This is the fixed foot of a six-axis arm; it houses the drive that turns everything above. Datum: foot face z = 0, front at -y.

- The drive enters from above: Ø180 down to a seat at z = 199, Ø150 below that, then Ø131 down to about z = 50. Twelve M6 screws on a 165 mm circle, first at 15°, and a 6 mm pin at 150° hold it.
- The turning shoulder stands on the drive's output face at z = 236, and its Ø254 rim hangs down round the neck to z = 208; keep 1.5 mm below both.
- Pedestal: eight M10 from below on a 250 mm circle, first at 22.5°; two M10 from above on 270 mm, at 45° and 135°; 8 mm pins on 250 mm at 0° and 180°, standing 10 mm high.
- M25 × 1.5 connector at the back, z = 46.
- Status lens in front, 52 mm long, 13 tapering to 10 mm wide, 10 mm thick.
- Ø226 service cover below, eight M3 on 216 mm.
- 1,110 Nm tilt, 802 Nm torque; splashes.
- 400 a year.

A hollow body with a wide foot and a narrow neck suits sand casting in A356 round one core; 400 a year would hardly repay a die-casting tool. The barrel's wall is 6 mm. Strength isn't the limit. The tilt enters at the seat, below the neck, and crosses the deck to the barrel. Where the deck is thinnest, 8 mm at Ø232, 1,110 Nm makes 1,110,000 / (π × 116²) = 26 N/mm. Over the 12 mm that the deck spans, that bends it with 6 × 26 × 12 / 8² = 29 MPa; A356 yields at about 80 MPa even as cast. The barrel sees 4 MPa.

The foot spreads to Ø294 to take the 250 and 270 mm screw circles, and its flange is 16 mm thick for the M10 threads. The worst of the eight screws sees 4 × 1,110 / (8 × 0.25) = 2.2 kN. Four 5 mm ribs tie the flange to the wall. Two pockets in the back give room for the screws from above.

The drive's seat is a 14 mm shelf, so M6 threads get full depth. Seat, deck and foot are turned. The deck ends at z = 206.5, which leaves the 1.5 mm under the shoulder. A Ø40 boss thickens the wall for the connector's thread.

The part in CadQuery (millimetres):

```python
"""Base."""

import math
import cadquery as cq

J1_FACE, J1_SEAM = 236, 208  # above the mounting face
JOINT_GAP = 1.5  # between two housings that turn on each other
BOND = 0.06
LEAD_IN = 0.5
EDGE_BREAK = 0.5
DRILL_POINT = 140

SEAT_PIN = 4
NOSE, MAIN_W, TORQUE_FLANGE, CARRIER_FLANGE = 9, 16, 5, 7
DOWEL = 6
RING_D, RING_PCD, RING_SCREW, RING_COUNT = 180, 165, 6, 12
BELL_D = 150

STOCK, OVERRUN, FAR = 2.5, 10, 330

RIB_T = 5
DECK_LAND = 232  # outside this the base's deck is turned, under the shoulder's rim
BASE_D = 248
FOOT_D = 294
FOOT_H = 11
FLARE_H = 90
BASE_NECK_D = 198
BASE_WALL, BASE_FLANGE_T, BASE_OPENING, DECK_T = 6, 16, 206, 9
BASE_PCD, BASE_SCREW, BASE_SCREWS, BASE_DOWEL = 250, 10, 8, 8
BASE_CLEARANCE = 11
COVER_D, COVER_RECESS, COVER_PCD, COVER_SCREW, COVER_SCREWS = 226, 4, 216, 3, 8
COVER_PITCH, COVER_TAP_DEPTH = 0.5, 6
INLET_AT, INLET_BOSS, INLET_WALL, INLET_THREAD = (0, 145, 46), 40, 16, 25
FLARE = math.degrees(math.atan2((FOOT_D - BASE_D) / 2, FLARE_H - FOOT_H))
LENS_L, LENS_BOTTOM, LENS_TOP, LENS_R, LENS_T, LENS_RISE = 52, 13, 10, 1.6, 10, 40
POCKET_BOTTOM, POCKET_TOP, POCKET_H, POCKET_R, POCKET_FLOOR, POCKET_PCD = 44, 26, 70, 11, 122, 270  # behind the base, for two screws from above
POCKETS = (135, 225)

# the seat of the joint cartridge
SEAT_Z = J1_FACE - (NOSE + MAIN_W + TORQUE_FLANGE + CARRIER_FLANGE)
SEAT_BACK = SEAT_Z - 2 * RING_SCREW - 2
SEAT_BORE, SEAT_THROAT = RING_D + BOND, BELL_D + 1


def spun(points):
    """A round body about z, from (diameter, z) or (diameter, z, corner): a positive corner is a chamfer, a negative one a radius."""
    spots = [cq.Vector(p[0] / 2, p[1]) for p in points]
    outline = cq.Workplane("XZ").moveTo(spots[0].x, spots[0].y)
    for k in range(1, len(points)):
        here = spots[k]
        size = points[k][2] if len(points[k]) > 2 else 0
        if not size:
            outline = outline.lineTo(here.x, here.y)
            continue
        back, on = (spots[k - 1] - here).normalized(), (spots[(k + 1) % len(spots)] - here).normalized()
        leg = size if size > 0 else -size / math.tan(back.getAngle(on) / 2)
        start, end = here + back * leg, here + on * leg
        outline = outline.lineTo(start.x, start.y)
        if size > 0:
            outline = outline.lineTo(end.x, end.y)
        else:
            outline = outline.tangentArcPoint((end.x, end.y), relative=False)
    return outline.close().revolve(360, (0, 0, 0), (0, 1, 0))


def blind_hole(d, depth):
    """What a drill takes out on its way up from z = 0."""
    return spun([(0, 0), (d, 0), (d, depth), (0, depth + d / 2 / math.tan(math.radians(DRILL_POINT / 2)))])


def circle_of(pcd, count, z=0, start=None):
    """Places on a pitch circle; the first stands half a step from x."""
    start = 180 / count if start is None else start
    return cq.Workplane("XY", origin=(0, 0, z)).polarArray(pcd / 2, start, 360, count)


def pocket(angle, wall=0):
    outline = (
        cq.Workplane("XZ", origin=(0, wall - POCKET_FLOOR, BASE_FLANGE_T))
        .polyline([(-POCKET_BOTTOM / 2, 0), (POCKET_BOTTOM / 2, 0), (POCKET_TOP / 2, POCKET_H), (-POCKET_TOP / 2, POCKET_H)])
        .close()
    )
    if wall:
        outline = outline.offset2D(wall, "intersection")
    body = outline.extrude(FOOT_D / 2 - POCKET_FLOOR + wall).edges("|Y").fillet(POCKET_R + wall)
    return body.rotate((0, 0, 0), (0, 0, 1), angle)


def on_pocket_rim(edge):
    """Both pockets look out at 45 degrees to the y axis."""
    centre = edge.Center()
    return edge.geomType() != "LINE" and (abs(centre.x) + centre.y) / math.sqrt(2) > POCKET_FLOOR + EDGE_BREAK


def base_outside():
    deck, top = J1_SEAM - JOINT_GAP, J1_FACE + OVERRUN
    body = spun([(0, -OVERRUN), (FOOT_D, -OVERRUN), (FOOT_D, FOOT_H, -20), (BASE_D, FLARE_H), (BASE_D, deck + STOCK, -1.5),
                 (BASE_NECK_D, deck + 7, -4), (BASE_NECK_D, top), (0, top)])
    for angle in POCKETS:
        body = body.cut(pocket(angle))
    body = body.edges().filter(on_pocket_rim).chamfer(EDGE_BREAK)
    boss = cq.Workplane("XZ", origin=INLET_AT).circle(INLET_BOSS / 2).extrude(30).faces(">Y").edges().chamfer(EDGE_BREAK)
    return body.union(boss)


def base_room():
    wall, under = BASE_D - 2 * BASE_WALL, J1_SEAM - JOINT_GAP - DECK_T
    bore, throat, top = SEAT_BORE - 2 * STOCK, SEAT_THROAT - 2 * STOCK, J1_FACE + OVERRUN
    room = spun([(0, -OVERRUN), (BASE_OPENING, -OVERRUN), (BASE_OPENING, BASE_FLANGE_T, -2), (FOOT_D - 2 * BASE_WALL - 3.5, BASE_FLANGE_T, -3),
                 (wall, FLARE_H), (wall, under, -6), (BASE_NECK_D + 14, under + 5, -4),
                 (SEAT_BORE + 4, SEAT_BACK, -4), (throat, SEAT_BACK), (throat, SEAT_Z + STOCK), (bore, SEAT_Z + STOCK, -3), (bore, top), (0, top)])
    inlet = cq.Solid.makeCone(INLET_BOSS / 2 + 4, INLET_BOSS / 2, INLET_WALL, cq.Vector(*INLET_AT), cq.Vector(0, -1, 0))
    room = room.cut(cq.Workplane(obj=inlet))
    for angle in POCKETS:
        room = room.cut(pocket(angle, BASE_WALL))
    rib = (
        cq.Workplane("XZ", origin=(0, RIB_T / 2, 0))
        .polyline([(BASE_OPENING / 2 + 4, BASE_FLANGE_T - 1), (FOOT_D / 2, BASE_FLANGE_T - 1), (BASE_D / 2, FLARE_H + 60)])
        .close()
        .extrude(RIB_T)
    )
    for k in range(4):  # ribs
        room = room.cut(rib.rotate((0, 0, 0), (0, 0, 1), 45 + 90 * k))
    return room


def lens():
    low, high, half = LENS_BOTTOM / 2, LENS_TOP / 2, LENS_L / 2
    return (
        cq.Workplane("XY", origin=(0, 0, -LENS_T))
        .polyline([(-low, -half), (low, -half), (high, half), (-high, half)])
        .close()
        .extrude(2 * LENS_T)
        .edges("|Z")
        .fillet(LENS_R)
        .translate((0, LENS_RISE, 0))
        .rotate((0, 0, 0), (1, 0, 0), 90 - FLARE)
        .translate((0, -FOOT_D / 2, FOOT_H))
    )


base = base_outside().cut(base_room())

# the mouth: face, and bores with their lead-in
face = J1_FACE - JOINT_GAP
base = base.cut(spun([(0, face + 2 * OVERRUN), (BASE_NECK_D + 12, face + 2 * OVERRUN), (BASE_NECK_D + 12, face), (SEAT_BORE, face, LEAD_IN),
                      (SEAT_BORE, SEAT_Z), (SEAT_THROAT, SEAT_Z), (SEAT_THROAT, SEAT_BACK - 1), (0, SEAT_BACK - 1)]))
base = base.cut(spun([(DECK_LAND, J1_SEAM - JOINT_GAP), (FAR, J1_SEAM - JOINT_GAP), (FAR, J1_FACE), (DECK_LAND, J1_FACE)]))

# the mounting face and the recess for the cover
base = base.cut(spun([(0, -2 * OVERRUN), (FAR, -2 * OVERRUN), (FAR, 0), (COVER_D + 1, 0, LEAD_IN), (COVER_D + 1, COVER_RECESS), (0, COVER_RECESS)]))
base = base.cut(lens())

# screws and dowel of the cartridge
base = base.cut(circle_of(RING_PCD, RING_COUNT, SEAT_Z).circle(RING_SCREW / 2).extrude(SEAT_BACK - SEAT_Z - 2))
dowel_angle = math.radians(180 - 360 / RING_COUNT)
base = base.cut(
    blind_hole(DOWEL, SEAT_PIN + 1)
    .rotate((0, 0, 0), (1, 0, 0), 180)
    .translate((RING_PCD / 2 * math.cos(dowel_angle), RING_PCD / 2 * math.sin(dowel_angle), SEAT_Z))
)

# screws and dowels of the mounting face
base = base.cut(circle_of(BASE_PCD, BASE_SCREWS).circle(BASE_SCREW / 2).extrude(BASE_FLANGE_T + 0.5))
dowel_hole = blind_hole(BASE_DOWEL, 12).val()
base = base.cut(circle_of(BASE_PCD, 2, start=0).eachpoint(lambda loc: dowel_hole.moved(loc), True))
pocket_screws = [(x * POCKET_PCD / 2 * math.sqrt(0.5), POCKET_PCD / 2 * math.sqrt(0.5)) for x in (1, -1)]
base = base.cut(cq.Workplane("XY").pushPoints(pocket_screws).circle(BASE_CLEARANCE / 2).extrude(BASE_FLANGE_T + 0.5))

# screws of the cover
cover_hole = blind_hole(COVER_SCREW - COVER_PITCH, COVER_TAP_DEPTH + 3 * COVER_PITCH).val()
base = base.cut(circle_of(COVER_PCD, COVER_SCREWS, COVER_RECESS, 0).eachpoint(lambda loc: cover_hole.moved(loc), True))
base = base.cut(circle_of(COVER_PCD, COVER_SCREWS, COVER_RECESS, 0).circle(COVER_SCREW / 2).extrude(COVER_TAP_DEPTH))

# the inlet's thread
base = base.cut(cq.Workplane("XZ", origin=INLET_AT).circle(INLET_THREAD / 2).extrude(INLET_WALL + 3.5))

result = base
```
